The driver's tiller swivels on an upright spindle. Design the fixed body that holds its bearings, with the top of an 8 mm steel deck plate as zero height.

The plate has a 70.5 hole, and four 9 mm holes at radius 48, at 45° and every 90° on. The bearings are a 6205 (52 outside) from −60 to −45 and a 6007 (62 outside) from 8 to 22. An 82 mm disc on the spindle turns with its underside at 24; a greased O-ring, 72 × 2.5, is to damp it from below. The disc has a 20 mm wide arm, 6 thick, reaching to radius 54, which must stop at 90° each way from its middle position, the zero of all angles here. An angle sensor hangs at −60 on two M4 screws at radius 30.5, at ±90°. A cover leaves a 120 mm opening.

Worst load: 400 N sideways, 674 above the upper bearing. Quantity: 150 yearly.

The side load makes 400 × 0.674 = 270 N m. With the bearings' middles 67.5 apart, the lower one takes 4.0 kN and the upper 4.4 kN. Over a seat of 62 × 14 that is 5 MPa, so aluminium 6061-T6 is strong enough. The body is turned, then drilled.

The body is 70 across and fits the plate's hole. A 116 mm flange lies on the plate, inside the cover's opening. It is 23.2 thick, deep enough for four M8 threads and two pressed 10 mm stop pins. The pins stand at radius 48, ±108°: asin(15 / 48) = 18° beyond the arm's 90°.

Both seats are bored 0.02 under size and end at shoulders. Above the top seat a rim 1.2 high holds the O-ring, which the 2 mm gap squeezes by a fifth. Two M4 threads below take the sensor.

The model, in CadQuery:

```python
"""Spindle housing. z is the height above the ground: the deck plate's top, the brief's zero, lies at 856."""

import math
import cadquery as cq

HANDS = (-1, 1)
PITCH = {3: 0.5, 4: 0.7, 5: 0.8, 6: 1, 8: 1.25, 10: 1.5, 16: 2}  # ISO metric coarse


def sin(angle):
    return math.sin(math.radians(angle))


def cos(angle):
    return math.cos(math.radians(angle))


def polar(radius, angles):
    return [(radius * cos(a), radius * sin(a)) for a in angles]


def both(size, middle=0):
    return (middle - size, middle + size)


def pairs(points):
    """Each point on the left and on the right."""
    return [(p[0], hand * p[1]) for p in points for hand in HANDS]


STEER_RANGE = 90
BEARING_PRESS = 0.02  # bearing seats are N7, each with a shoulder
BULKHEAD_TOP = 848
HEAD_PLATE_T = 8
HEAD_PLATE_TOP = BULKHEAD_TOP + HEAD_PLATE_T
HOUSING_D, HOUSING_Z, HOUSING_FLANGE, HOUSING_SCREWS = 70, (796, 878), 116, polar(48, range(45, 360, 90))
SWIVEL_STOP_R, SWIVEL_STOP_D, SENSOR_SCREWS = 48, 10, pairs([(0, 30.5)])
SWIVEL_ARM_HALF = 10
SWIVEL_STOPS = polar(SWIVEL_STOP_R, both(STEER_RANGE + math.degrees(math.asin((SWIVEL_ARM_HALF + SWIVEL_STOP_D / 2) / SWIVEL_STOP_R))))
FRICTION_RING = (72, 2.5)
HOUSING_RIM = 1.2
UPPER_BEARING, LOWER_BEARING = (35, 62, 14), (25, 52, 15)  # 6007 and 6205: bore, outside, width


def level(z):
    return cq.Workplane("XY", origin=(0, 0, z))


def bores(z, d, points, depth):
    """Cutters that rise from the height z."""
    return level(z).pushPoints(points).circle(d / 2).extrude(depth)


(low, high), ring = HOUSING_Z, FRICTION_RING[0] / 2 + FRICTION_RING[1]
seat, top_seat = [(bearing[1] - BEARING_PRESS) / 2 for bearing in (LOWER_BEARING, UPPER_BEARING)]
rim, shoulder, top_shoulder = high + HOUSING_RIM, low + LOWER_BEARING[2], high - UPPER_BEARING[2]
body_r, flange_r = HOUSING_D / 2, HOUSING_FLANGE / 2

housing = (
    cq.Workplane("XZ")
    .polyline([
        (seat + 0.8, low), (body_r - 0.8, low), (body_r, low + 0.8),
        (body_r, HEAD_PLATE_TOP), (flange_r - 0.5, HEAD_PLATE_TOP), (flange_r, HEAD_PLATE_TOP + 0.5),
        (flange_r, rim - 1), (flange_r - 1, rim),
        (ring + 0.3, rim), (ring, rim - 0.3), (ring, high),
        (top_seat + 0.8, high), (top_seat, high - 0.8), (top_seat, top_shoulder),
        (28, top_shoulder), (28, top_shoulder - 3), (23, top_shoulder - 3), (23, shoulder),
        (seat, shoulder), (seat, low + 0.8),
    ])
    .close()
    .revolve(360, (0, 0, 0), (0, 1, 0))
    .cut(bores(HEAD_PLATE_TOP, 8, HOUSING_SCREWS, rim - HEAD_PLATE_TOP))
    .cut(bores(HEAD_PLATE_TOP, SWIVEL_STOP_D, SWIVEL_STOPS, rim - HEAD_PLATE_TOP))
    # blind M4 taps for the sensor, from below
    .cut(bores(low, 4, SENSOR_SCREWS, 11))
    .cut(bores(low, round(4 - PITCH[4], 1), SENSOR_SCREWS, 11 + 3 * PITCH[4]))
)

result = housing
```
